- Lower half of a snake robot's camera head; carries the head on the first link.
- Datum: first joint's axis x = 0; x forward, z up from the centre line.
- Mount: metal face at x = 56. M3 screws from behind on a 20 mm square, reaching 4 mm in; 3 mm dowels at z = ±11, standing out 4 mm or less. A surrounding window is 42.6 × 43.6 mm; the front of its frame is at x = 57.5.
- Cables enter at y = 18 to 27, z = ±8.
- Upper half meets it at z = −2; M3 × 8 screws from below at x = 80 and 146, y = ±27.5.
- Camera board 32 × 32 × 1.6 mm at x = 158; its 18 mm lens ends at x = 178.5.
- Sensor 8 × 8 × 1 mm at x = 172.6, z = −13.5, looking ahead through a horn 3 mm long, 5.4 mm wide outside and 3 mm wide at its mouth.
- Circuit board underside at z = −6; screws 44 × 46 mm apart, centred on x = 114.
- Load: 31 N sideways at the nose.
- Room: 44 mm round the centre line, x up to 200.
- Five a year.

At five a year the shell is printed in ABS, lying on its chin, with walls of 2.4 mm.

The mount carries the load. A push of 31 N at the nose, 123 mm ahead of the metal face, gives 3.8 N m. Across the 20 mm square that is 3,800 / 20 / 2 = 95 N on each of two screws. They go into brass inserts in a block 12 mm deep and 29 mm wide. A cross beam takes the moment on to the side walls. A spigot of 42 × 43 mm fits the window round the metal face, and the dowels have loose holes of 3.3 mm.

The camera drops into grooves from above, and the upper half shuts it in, so it needs no screws. The lower sensor is glued into a groove of its own. Four posts carry the circuit board. The cover screws sit deep in columns tied to the side walls, with 4 mm of plastic under each head. Lips of 1.2 mm along the sides stand 2 mm above the seam and align the upper half.

CAD program (CadQuery, mm):

```python
"""Head shell."""

import math
import cadquery as cq

FACE_X = 56  # metal face of the first link
FACE_SQUARE = 20  # 4 x M3
DOWEL_D = 3
DOWEL_L = 6
DOWEL_SPAN = 22
M3_CLEAR = 3.4
INSERT_D = 4
INSERT_DEPTH = 6
WALL = 2.4
PLAY = 0.3
LEAD_IN = 0.4
OVERLAP = 1  # columns, ribs and beam run half of it into the walls; posts, mount and beam end this far above the underside
ARM_T = 2.5
ARM_GAP = 49
FLANGE_SPAN = 43
FLANGE_L = 42
CRADLE_W = 42
NOTCH_D = 3
HEAD_REAR, HEAD_FRONT, HEAD_W, HEAD_H, HEAD_R, HEAD_EDGE = 58, 157, 66, 56, 4, 3.5
NOSE_FRONT, NOSE_W, NOSE_H, NOSE_R, NOSE_EDGE, NOSE_ROOT = 179, 46, 42, 12, 5, 2
SEAM_Z, LIP_T, LIP_H = -2, 1.2, 2
EYE_D, SLIT_W, SLIT_L = 19, 3, 30
MOUNT_T, MOUNT_W, WAY_W = 12, 29, 16
COLUMN_XS, COLUMN_Y, COLUMN_D, COLUMN_BORE, COLUMN_FLOOR = (80, 146), 27.5, 9, 6.2, 4
CAMERA_X, CAMERA_SIZE, CAMERA_GRIP = 158, 32, 2.5
SONAR_SIZE, SONAR_T, SONAR_D, SONAR_L, SONAR_GRIP = 8, 1, 5.4, 3, 1.2  # one behind the slit above the eye, one behind that below
PCB_T = 1.6
POST_D = 6
PILOT_HOLE = 1.7
PILOT_DEPTH = 5.6
CONTROLLER_X = 114
CONTROLLER_Z = -6
CONTROLLER_HOLES = (44, 46)
RIB_T = 2
ARM_OUT = ARM_GAP / 2 + ARM_T
NOTCH_FLOOR = CRADLE_W / 2 - NOTCH_D
SONAR_X, SONAR_Z = NOSE_FRONT - WALL - SONAR_L - SONAR_T, (SLIT_L - SLIT_W) / 2


def corners(a, b):
    return [(i * a / 2, j * b / 2) for i in (1, -1) for j in (1, -1)]


FACE = corners(FACE_SQUARE, FACE_SQUARE)
DOWELS = [(0, DOWEL_SPAN / 2), (0, -DOWEL_SPAN / 2)]


def block(xs, ys, zs):
    """A box between two values of each coordinate."""
    spans = [sorted(span) for span in (xs, ys, zs)]
    return cq.Workplane("XY", origin=tuple(a for a, _ in spans)).box(*(b - a for a, b in spans), centered=False)


def both(width):
    return -width / 2, width / 2


def around(centre, width):
    return centre - width / 2, centre + width / 2


def led_in_holes(part, points, d, depth):
    """Holes with a chamfered mouth, in the metal face."""
    face = cq.Workplane(cq.Plane(origin=(FACE_X, 0, 0), xDir=(0, -1, 0), normal=(-1, 0, 0)))
    return part.copyWorkplane(face).pushPoints(points).cskHole(d, d + 2 * LEAD_IN, 90, depth)


COLUMNS = [(x, y) for x in COLUMN_XS for y in (COLUMN_Y, -COLUMN_Y)]
SHELL_POSTS = [(CONTROLLER_X + x, y) for x, y in corners(*CONTROLLER_HOLES)]


def head_body(inset):
    """The head's skin, or with an inset the room inside it."""
    body = (
        block((HEAD_REAR + inset, HEAD_FRONT - inset), both(HEAD_W - 2 * inset), both(HEAD_H - 2 * inset))
        .edges("|X")
        .fillet(HEAD_R - inset)
        .faces(">X")
        .edges()
        .fillet(HEAD_EDGE - inset)
    )
    nose = (
        block(
            around(HEAD_FRONT, 2 * (NOSE_FRONT - HEAD_FRONT - inset)),
            both(NOSE_W - 2 * inset),
            both(NOSE_H - 2 * inset),
        )
        .edges("|Z")
        .fillet(NOSE_R - inset)
        .faces("|Z")
        .edges()
        .fillet(NOSE_EDGE - inset)
    )
    body = body.union(nose)
    if not inset:
        step = body.faces("|X").faces("<X[1]").val()
        body = body.newObject(step.innerWires()[0].Edges()).fillet(NOSE_ROOT)
    return body


def head_hollow():
    """What shell and cover share: wall, screw columns, the grooves of camera and ultrasonic sensors, and the eye."""
    hollow = head_body(0).cut(head_body(WALL))
    column_h = HEAD_H - 2 * WALL + OVERLAP
    hollow = hollow.union(
        cq.Workplane("XY", origin=(0, 0, -column_h / 2)).pushPoints(COLUMNS).circle(COLUMN_D / 2).extrude(column_h)
    )
    for x, y in COLUMNS:
        hollow = hollow.union(block(around(x, COLUMN_D), (y, math.copysign(HEAD_W / 2 - WALL, y)), both(column_h)))
    for y in (1, -1):
        hollow = hollow.union(
            block(
                (CAMERA_X - RIB_T, CAMERA_X + PCB_T + RIB_T),
                (y * (CAMERA_SIZE / 2 - CAMERA_GRIP), y * (NOSE_W - 2 * WALL + OVERLAP) / 2),
                both(NOSE_H - 2 * WALL + OVERLAP),
            )
        )
    room = both(CAMERA_SIZE + PLAY)
    hollow = hollow.cut(block(around(CAMERA_X + PCB_T / 2, PCB_T + PLAY), room, room))
    for z in (1, -1):
        wall, mouth, floor = NOSE_FRONT - WALL, z * (EYE_D / 2 + PLAY), z * (SONAR_Z + SONAR_SIZE / 2)
        hollow = (
            hollow.union(block((SONAR_X - RIB_T, wall), both(SONAR_SIZE + 2 * RIB_T), (mouth, z * (NOSE_H / 2 - WALL))))
            .cut(block(around(SONAR_X + SONAR_T / 2, SONAR_T + PLAY), both(SONAR_SIZE + PLAY), (mouth, floor)))
            .cut(
                block(
                    (SONAR_X - RIB_T, wall),
                    both(SONAR_SIZE - 2 * SONAR_GRIP + PLAY),
                    (mouth, z * (SONAR_Z + SONAR_D / 2 + PLAY)),
                )
            )
        )
    front = cq.Workplane("YZ", origin=(NOSE_FRONT, 0, 0))
    eye = front.circle(EYE_D / 2).extrude(-WALL)
    slit = cq.Workplane("YZ", origin=(NOSE_FRONT, 0, 0)).slot2D(SLIT_L, SLIT_W, 90).extrude(-WALL)
    return hollow.cut(eye.union(slit))


def head_cable_way():
    return block((FACE_X, HEAD_REAR + WALL), (NOTCH_FLOOR, ARM_OUT), both(WAY_W))


floor = -HEAD_H / 2
shell = head_hollow().cut(block((FACE_X, NOSE_FRONT + 1), both(HEAD_W + 2), (SEAM_Z, HEAD_H)))
# The spigot sits in the window and bears on the metal face
shell = (
    shell.union(block((FACE_X, HEAD_REAR + WALL), both(FLANGE_L), both(FLANGE_SPAN)))
    .union(block((FACE_X, FACE_X + MOUNT_T), both(MOUNT_W), (floor + OVERLAP, MOUNT_W / 2)))
    .cut(block((FACE_X, HEAD_REAR), both(HEAD_W), (floor, -FLANGE_SPAN / 2)))
    .faces("<X")
    .edges()
    .chamfer(LEAD_IN)
)
# A cross beam takes the mount's moment to the side walls
shell = shell.union(
    block((HEAD_REAR, FACE_X + MOUNT_T), both(HEAD_W - 2 * WALL + OVERLAP), (floor + OVERLAP, -WAY_W / 2))
).cut(head_cable_way())
for y in (1, -1):
    inside, span = HEAD_W / 2 - WALL, (COLUMN_XS[0] + COLUMN_D, COLUMN_XS[1] - COLUMN_D)
    shell = shell.union(
        block(span, (y * (inside - LIP_T - PLAY), y * inside), (SEAM_Z - LIP_H, SEAM_Z))
    ).union(
        block(span, (y * (inside - LIP_T - PLAY), y * (inside - PLAY)), (SEAM_Z, SEAM_Z + LIP_H))
    )
posts = (
    cq.Workplane("XY", origin=(0, 0, floor + OVERLAP))
    .pushPoints(SHELL_POSTS)
    .circle(POST_D / 2)
    .extrude(CONTROLLER_Z - floor - OVERLAP)
)
shell = (
    shell.union(posts)
    .copyWorkplane(cq.Workplane("XY", origin=(0, 0, CONTROLLER_Z)))
    .pushPoints(SHELL_POSTS)
    .hole(PILOT_HOLE, PILOT_DEPTH)
)
shell = led_in_holes(shell, FACE, INSERT_D, INSERT_DEPTH)
shell = led_in_holes(shell, DOWELS, DOWEL_D + PLAY, DOWEL_L)
for d, depth in ((COLUMN_BORE, SEAM_Z - COLUMN_FLOOR - floor), (M3_CLEAR, HEAD_H)):
    shell = shell.cut(cq.Workplane("XY", origin=(0, 0, floor)).pushPoints(COLUMNS).circle(d / 2).extrude(depth))

result = shell
```
